The front of a vacuum pump, a scroll at about 70 °C with a fan before it, needs a cover that guides the air and keeps hands off. Measure from the shaft's axis and the scroll's joint with the housing; angles are seen from the front.

M5 posts stand at y 93, 65 mm ahead, and y −127, 40 ahead. The scroll's four M6 screws, 112 mm from the axis at 57, 123, 228 and 312°, must be reached through the cover with a 5 mm key. A shroud plate round the fan, 166 mm across, ends 94 ahead; the air must not slip back past it. A 158 mm guard with its screw heads reaches 120.5 ahead. The fan draws up to 135 m³/h in from the front, and the air must leave rearward along the housing's fins, which rise out of its wall, 119 mm in radius, about 10 behind the joint and swell to 123. The scroll's flange, 119 mm in radius, reaches 12 ahead.

On the left a 38 mm exhaust fitting passes out at y −19, 43 ahead. A 42 mm knob points out at 143°, 50 ahead, its face 129 mm from the axis. A 59 × 26 mm badge goes in front. The bench is 162 mm below the axis. Mains wiring is near, so it must not feed a fire. Yearly: 4,000.

One moulded shell can be duct, guard and face at once. I choose flame-retardant PC-ABS, which stands the warmth since the shell touches the scroll only at two posts. Walls are 3 mm.

The dome narrows to a ring that passes within about a millimetre of the shroud, so that little air slips back round the fan. The hollow ribs alone would cut 14 slots through the ring, 3.4 mm wide and 24 to 39 mm deep at the shroud, and leave about 1,400 mm² open against 400 in the gap itself. So a web carries the ring on across each slot, from just behind the shroud to the slot's front end, and only about 450 mm² stays open in all. The webs are 1.5 mm thick at their rear edge and lie along the mould's draw, so the core forms them. The intake is 146 mm across. The cowl's rear edge stands about 4 mm outside the joint at the top and 7 outside the housing's wall low on the sides, and the air leaves through that gap. Before it, the dome clears the scroll's flange by only 3 mm, so the outlet, not the intake, limits the flow.

Seven level ribs run round the nose, five of them across the intake, with 9.9 mm between. They are 7.6 mm wide but cored to 2.5 mm walls, since solid ribs would sink. About 10,000 mm² stays open, so the air enters at under 4 m/s.

The mould parts along the rear edge. The exhaust's 44 mm hole faces sideways and takes a slide. The knob's hole, also 44, lies in neither direction, so it is cut afterwards in a jig. The sprue sits in the middle, where the badge hides it.

The part in build123d (millimetres):

```python
"""Cowl. z runs forward along the shaft's axis, with the scroll's joint with the housing at z = 85; y is up, x to the right as seen from the front."""

from math import cos, hypot, radians, sin, sqrt, tan
from build123d import *

CLEAR = {3: 3.4, 4: 4.5, 5: 5.5, 6: 6.6, 8: 9}


def polar(r, angle):
    return r * cos(radians(angle)), r * sin(radians(angle))


FIN_PITCH = 17.5
SCROLL_SCREWS = [polar(112, a) for a in (57, 123, 228, 312)]
BADGE_L, BADGE_W, BADGE_T, BADGE_NOTCH = 59, 26, 0.8, 3.2
EXHAUST_Y = -19
EXHAUST_Z = 128
BALLAST_ANGLE = 143
KNOB_Z = 135
BALLAST = Plane((0, 0, KNOB_Z), x_dir=(0, 0, 1), z_dir=(*polar(1, BALLAST_ANGLE), 0))  # its z, called u, runs out along the knob
KNOB_U = 129
COWL_WALL, INTAKE_R, LIP_Z, NOSE_FRONT_Z, RIB_T = 3, 73, 210, 216, 7.6
RIB_WALL, COWL_ROUND, SHELL_ROUND = 2.5, 1.25, 2  # inside corners and the ribs' roots; the roots of chin and hood; the wide blends are left out
DRUM = [(131.5, 50, 0), (114.5, 168, 20), (88.5, 173, -6), (81.5, LIP_Z, 5)]  # radius, z, corner (hollow if negative)
CREASE, CREASE_ANGLE = [(52, 143), (152, 116)], 50  # z, radius of the ridge
SKIRT = [(50, 100, -159, 12), (80, 97, -157.5, 24), (105, 90, -152, 36), (128, 78, -142, 44), (146, 62, -127, 44), (159, 42, -102, 30)]  # z, half width, bottom, corner
COWL_EDGE = [(200, 96), (12, 82), (8, 89), (-4, 89), (-9, 81), (-62, 73), (-96, 59.5), (-200, 59.5)]  # y, z
RIB_PLAN = [(126, 70, 0), (122.5, 177, 17), (100, 187, -12), (93, NOSE_FRONT_Z, 15)]  # radius, z, corner (hollow if negative)
SHORT_RIB_PLAN, RIB_SET_BACK = [(125, 70, 0), (120, 185, 20), (84, 198, 25)], 5.5  # two ribs stand back at the exhaust
RIB_WEB = [(84.6, 176), (86.1, 176), (86.5, NOSE_FRONT_Z), (84.2, NOSE_FRONT_Z)]  # radius, z: it shuts the ribs' slots to air going back round the fan's shroud
SPRUE_HOLE = (6.5, 4)  # across, deep: the sprue is drilled out under the badge
COWL_SCREWS = [(93, 150), (-127, 125)]  # y, z of the seat
EXHAUST_HOLE_D, KNOB_HOLE_D, KNOB_HOLE_DEPTH, ACCESS_D, ACCESS_Z, HOOD_U, HOOD_R, HOOD_SLOPE = 44, 44, 15, 11, 136, 127, 26.5, 7


def turned(*profile):
    """A solid of revolution about z from (radius, z) corners."""
    with BuildPart() as solid:
        with BuildSketch(Plane.XZ):
            Polygon(*profile, align=None)
        revolve(axis=Axis.Z)
    return solid.part


def prism(plane, corners, start, end):
    """A polygon on a plane, drawn out along the plane's normal."""
    with BuildPart() as solid:
        with BuildSketch(plane.offset(start)):
            Polygon(*corners, align=None)
        extrude(amount=end - start, dir=plane.z_dir)
    return solid.part


def facing(point, normal):
    return Location(Plane(point, z_dir=normal))


PLAN = Plane((0, 0, 0), x_dir=(1, 0, 0), z_dir=(0, -1, 0))  # (x, z) corners, drawn out downward


def badge_key():
    """A pip in the badge's notch, which sets it the right way up."""
    return Pos(BADGE_L / 2 - BADGE_NOTCH / 2, 0) * turned((0, -0.5), (1.4, -0.5), (1, BADGE_T), (0, BADGE_T))


FRONT_BADGE = Pos(0, 0, NOSE_FRONT_Z + 0.5)


def cowl_drum(wall):
    """The dome, and the ring round the fan."""
    with BuildPart() as drum:
        with BuildSketch(Plane.XZ):
            with BuildLine():
                corners = [(0, DRUM[0][1]), *[(r - wall, z - wall * (k > 0)) for k, (r, z, _) in enumerate(DRUM)], (0, LIP_Z - wall)]
                FilletPolyline(*corners, radius=[0, *[corner and abs(corner - wall) for _, _, corner in DRUM], 0], close=True)
            make_face()
        revolve(axis=Axis.Z)
    return drum.part.rotate(Axis.Z, -90)


def cowl_crease(angle, wall):
    """A low roof at the cowl's shoulder, under which the air leaves."""
    with BuildPart() as crease:
        for z, r in CREASE:
            with BuildSketch(Plane.XY.offset(z)):
                Polygon((r - 1.1 * wall, 0), (r - 1.1 * wall - 16, 42), (60, 0), (r - 1.1 * wall - 16, -42), align=None)
                if wall:
                    fillet(vertices().sort_by(Axis.X)[-1], COWL_WALL)
        loft(ruled=True)
    return crease.part.rotate(Axis.Z, angle)


def cowl_skirt(wall):
    with BuildPart() as skirt:
        for k, (z, x, bottom, corner) in enumerate(SKIRT):
            with BuildSketch(Plane.XY.offset(z - wall * k / (len(SKIRT) - 1) * 0.85)):
                inset = wall * (1 - 0.45 * (k / (len(SKIRT) - 1)) ** 2)
                with Locations((0, -10)):
                    RectangleRounded(2 * (x - inset), -10 - bottom - inset, corner - inset, align=(Align.CENTER, Align.MAX))
        loft()
    return skirt.part


def knob_hood(wall):
    """A hood from the cowl's edge to the knob; the valve's stem passes under it."""
    r, top = HOOD_R - wall, Plane(BALLAST.location * Pos(0, 0, HOOD_U - wall) * Rot(0, HOOD_SLOPE, 0))
    with BuildPart() as hood:
        with BuildSketch(BALLAST.offset(95)):
            with BuildLine():
                FilletPolyline((-80, -r - 4), (r, -r), (r - 0.8, r - 2), (-80, r + 1), radius=[0, r - 2, 12 - wall, 0], close=True)
            make_face()
        extrude(amount=50)
        split(bisect_by=top, keep=Keep.BOTTOM)
        split(bisect_by=Plane(BALLAST.location * Pos(0, -r - 3, HOOD_U - wall - 2.5) * Rot(16, 1.5, 0)), keep=Keep.BOTTOM)
        if wall:
            fillet(hood.faces().filter_by(lambda face: face.normal_at().dot(BALLAST.z_dir) > 0.9).edges(), COWL_ROUND)
    return hood.part


def cowl_rib(level, wall):
    """A rib round the nose; less a wall, the slot that cores it out."""
    y, half, rear = level * FIN_PITCH, RIB_T / 2 - wall, RIB_PLAN[0][1]
    rows = RIB_PLAN if abs(level) < 3 else SHORT_RIB_PLAN
    right = [(sqrt(r * r - y * y) - wall, z - wall, corner and abs(corner - wall)) for r, z, corner in rows]
    left = [(-x + (RIB_SET_BACK if level in (0, -1) and k < 2 else 0), z, corner) for k, (x, z, corner) in enumerate(right)]
    plan, flare = right + left[::-1], (NOSE_FRONT_Z - rear) * tan(radians(0.6))
    with BuildPart() as rib:
        with BuildSketch(PLAN.offset(-y - 8)):
            with BuildLine():
                FilletPolyline(*[p[:2] for p in plan], radius=[p[2] for p in plan], close=True)
            make_face()
        extrude(amount=16, dir=(0, -1, 0))
        add(prism(Plane.YZ, [(y - half - flare, rear - 4), (y + half + flare, rear - 4), (y + half, NOSE_FRONT_Z + 1), (y - half, NOSE_FRONT_Z + 1)], -140, 140), mode=Mode.INTERSECT)
        fillet([e for flank in rib.faces().sort_by(SortBy.AREA)[-2:] for e in flank.edges() if e.center().Z > rear + 1], 3.2 - 0.9 * wall)
    return rib.part


def badge_pad(wall):
    """The badge's seat across the three middle ribs."""
    foot = LIP_Z - COWL_WALL - 2 - wall
    with BuildPart() as pad:
        with BuildSketch(Plane.XY.offset(NOSE_FRONT_Z + 0.5 - wall)):
            SlotOverall(BADGE_L + 3.7 - 2 * wall, BADGE_W + 3.7 - 2 * wall)
        extrude(amount=foot - NOSE_FRONT_Z - 0.5 + wall, taper=-1)
        if wall:
            fillet(pad.edges().group_by(Axis.Z)[-1], COWL_ROUND)
    return pad.part


def cowl_behind():
    """All that lies behind the cowl's edge: the mould parts here."""
    return prism(Plane.YZ, [*COWL_EDGE, (-200, 20), (200, 20)], -190, 190)


def cowl_screw_seats(wall):
    with BuildPart() as seat:
        add(turned((0, 3 - wall), (4.8 + wall, 3 - wall), (5.6 + wall, 40), (0, 40)))
        fillet(seat.edges().sort_by(Axis.Z)[0], 0.5)
    return [Pos(0, y, z) * seat.part for y, z in COWL_SCREWS]


def cowl_holes():
    with BuildPart() as holes:
        add(cowl_screw_seats(0))
        for y, z in COWL_SCREWS:
            add(Pos(0, y, z) * turned((0, -1), (CLEAR[5] / 2, -1), (CLEAR[5] / 2 + 0.1, 4), (0, 4)))
        with Locations(*SCROLL_SCREWS):
            add(turned((0, ACCESS_Z), (ACCESS_D / 2 - 0.4, ACCESS_Z), (ACCESS_D / 2 + 0.2, 170), (0, 170)))
        with Locations(*[BALLAST.location * Pos(0, v, HOOD_U) * Rot(0, HOOD_SLOPE, 0) * Pos(x, 0) for x, v in ((HOOD_R + 4.5, 0), (HOOD_R - 3, 19))]):
            Box(15, 1.2, 1.4)  # the knob's two marks
    return holes.part


def blended(body, pieces, radius):
    """The pieces on the body, their roots rounded as far as the intake."""
    with BuildPart() as joined:
        add(body)
        add(pieces)
        fillet([e for e in joined.edges(Select.NEW) if hypot(e.center().X, e.center().Y) > INTAKE_R + 1], radius)
    return joined.part


def cowl_outside():
    """Dome, chin, hood and ribs, less the holes that the cavity forms."""
    lip, rear = LIP_Z - COWL_WALL, Plane.XY.offset(COWL_EDGE[-1][1] - COWL_WALL)
    with BuildPart() as dome:
        add(cowl_drum(0))
        add(turned((0, lip), (INTAKE_R - 0.3, lip), (INTAKE_R + 0.5, LIP_Z + 1), (0, LIP_Z + 1)), rotation=(0, 0, -90), mode=Mode.SUBTRACT)
        split(bisect_by=rear)
    half = blended(dome.part.split(Plane.ZX), cowl_rib(0, 0).split(Plane.ZX), COWL_ROUND)
    with BuildPart() as shell:
        add(blended(half + half.mirror(Plane.ZX), [cowl_skirt(0).split(rear), knob_hood(0).split(rear)], SHELL_ROUND))
        add(cowl_crease(CREASE_ANGLE, 0))
        add(cowl_holes(), mode=Mode.SUBTRACT)
    with BuildPart() as outside:
        add(blended(shell.part, [cowl_rib(level, 0) for level in (-3, -2, -1, 1, 2, 3)], COWL_ROUND))
        add([badge_pad(0), FRONT_BADGE * badge_key()])
    return outside.part


def cowl_room():
    """The room inside the cowl, which the core forms."""
    with BuildPart() as room:
        add([cowl_drum(COWL_WALL), cowl_skirt(COWL_WALL), knob_hood(COWL_WALL), cowl_crease(CREASE_ANGLE, COWL_WALL)])
        add(cowl_screw_seats(COWL_WALL), mode=Mode.SUBTRACT)
        fillet(room.edges(Select.NEW), COWL_WALL / 4)
        add([*(cowl_rib(level, RIB_WALL) for level in range(-3, 4)), badge_pad(2.7)])
        add(turned(*RIB_WEB), rotation=(0, 0, -90), mode=Mode.SUBTRACT)  # the ring goes on across the slots
    return room.part


def cowl_slide():
    """The slide that forms the exhaust's hole."""
    return facing((0, EXHAUST_Y, EXHAUST_Z), (-1, 0, 0)) * turned((0, 100), (EXHAUST_HOLE_D / 2 - 0.3, 100), (EXHAUST_HOLE_D / 2 + 1.2, 185), (0, 185))


with BuildPart() as cowl:
    add(cowl_outside())
    add(cowl_room(), mode=Mode.SUBTRACT)
    add([cowl_behind(), cowl_slide()], mode=Mode.SUBTRACT)
    with Locations(BALLAST.offset(KNOB_U)):
        Hole(KNOB_HOLE_D / 2, KNOB_HOLE_DEPTH)
    with Locations(FRONT_BADGE):
        Hole(SPRUE_HOLE[0] / 2, SPRUE_HOLE[1])

result = cowl.part
```
